Two angular contact bearings stand in tandem at the rear of a 24,000 rpm spindle. This part keeps their inner rings apart and turns with the shaft.

- Shaft: 30 mm journal. The part slides on from behind.
- Inner rings: 5 mm between their faces, which reach from 30 to 37 mm across. A locknut clamps rings and spacer against a shoulder.
- The outer rings are kept apart by a standing spacer, also 5 mm long, with a 49 mm bore.
- Springs push the outer rings forward with 280 N in all, and both bearings must share that load.
- The bearings are greased and run warm.
- Yearly need: 1,500.

Length matters most here. In a tandem pair the two spacers decide how the 280 N is shared: if one is longer, one bearing carries most of it and the other runs almost unloaded. So this ring is turned, then ground together with its outer partner to the same 5 mm. 100Cr6 is the steel of the bearing rings, so it grows with them and takes a fine ground face.

The bore is 30.05 mm, which slides over the journal. If the 12 g ring sat off centre by the full 0.025 mm, it would pull with 0.012 × 0.000025 × 2,513² = 2 N at top speed, which is harmless.

At 36 mm the outside stays within the inner rings' faces and 6.5 mm clear of the standing spacer. The edges are broken by 0.5 mm, so no burr gets between the clamped faces.

CAD program (build123d, mm):

```python
"""Rear inner spacer."""

from typing import NamedTuple
from build123d import *

EDGE = 0.5
REAR_BORE = 30
REAR_SPACER = 5
REAR_SHOULDER = 36


def drill(table):
    """Cuts a hole table into the piece that is being built."""
    down = dict(align=(Align.CENTER, Align.CENTER, Align.MAX), mode=Mode.SUBTRACT)
    for h in table:
        with Locations(*[Plane(p, z_dir=-Vector(h.along)) for p in h.places]):
            Cylinder(h.d / 2, h.depth, **down)
            if h.drill > h.depth:
                Cylinder((h.d - h.pitch) / 2, h.drill, **down)
            if h.counterbore:
                Cylinder(h.counterbore[0] / 2, h.counterbore[1], **down)
            if h.countersink:
                Cone(h.d / 2, h.countersink / 2, (h.countersink - h.d) / 2, **down)


class Turned(NamedTuple):
    """A turned shape. Steps are (diameter, to z), or (from diameter, to diameter, to z) for a cone; grooves are (root diameter, from z, to z)."""
    outside: list
    inside: list
    grooves: list = []
    recesses: list = []
    edge: float = EDGE

    def outline(self):
        """(diameter, z) round the half section, rearward along the outside first, with its square edges broken."""
        sides = []
        for steps in (self.outside, self.inside):
            starts = [0, *(step[-1] for step in steps)]
            sides.append([p for z, step in zip(starts, steps) for p in ((step[0], z), (step[-2], step[-1]))])
        points, broken = list(dict.fromkeys(sides[0] + sides[1][::-1])), []
        for before, (d, z), after in zip(points[-1:] + points, points, points[1:] + points[:1]):
            a, b = (Vector((p[0] - d) / 2, p[1] - z) for p in (before, after))
            open_edge = d and ((d, z) in sides[0] or z in (0, self.outside[-1][-1]))
            square = open_edge and abs(a.dot(b)) < 1e-6 and a.cross(b).Z < 0 and min(a.length, b.length) > 1.9 * self.edge
            cuts = [v.normalized() * self.edge for v in (a, b)] if square and self.edge else [Vector()]
            broken += [(round(d + 2 * v.X, 4), round(z + v.Y, 4)) for v in cuts]
        return broken

    def section(self):
        with BuildSketch(Plane.XZ) as half:
            Polygon(*[(d / 2, z) for d, z in self.outline()], align=None)
            for side, grooves in ((Align.MIN, self.grooves), (Align.MAX, self.recesses)):
                for d, start, end in grooves:
                    with Locations((d / 2, start)):
                        Rectangle(d / 2, end - start, align=(side, Align.MIN), mode=Mode.SUBTRACT)
        return half.sketch


def ring(outer, inner, length, edge=EDGE):
    return Turned([(outer, length)], [(inner, length)], edge=edge)


REAR_INNER_SPACER = ring(REAR_SHOULDER, REAR_BORE + 0.05, REAR_SPACER)
shape = REAR_INNER_SPACER
holes = ()
flats = None

with BuildPart() as piece:
    revolve(shape.section(), Axis.Z)
    drill(holes)
    if flats:
        across, start, end = flats
        with Locations((0, 0, start)), PolarLocations(across / 2, 2):
            Box(across, 2 * across, end - start, align=(Align.MIN, Align.CENTER, Align.MIN), mode=Mode.SUBTRACT)

result = piece.part
```
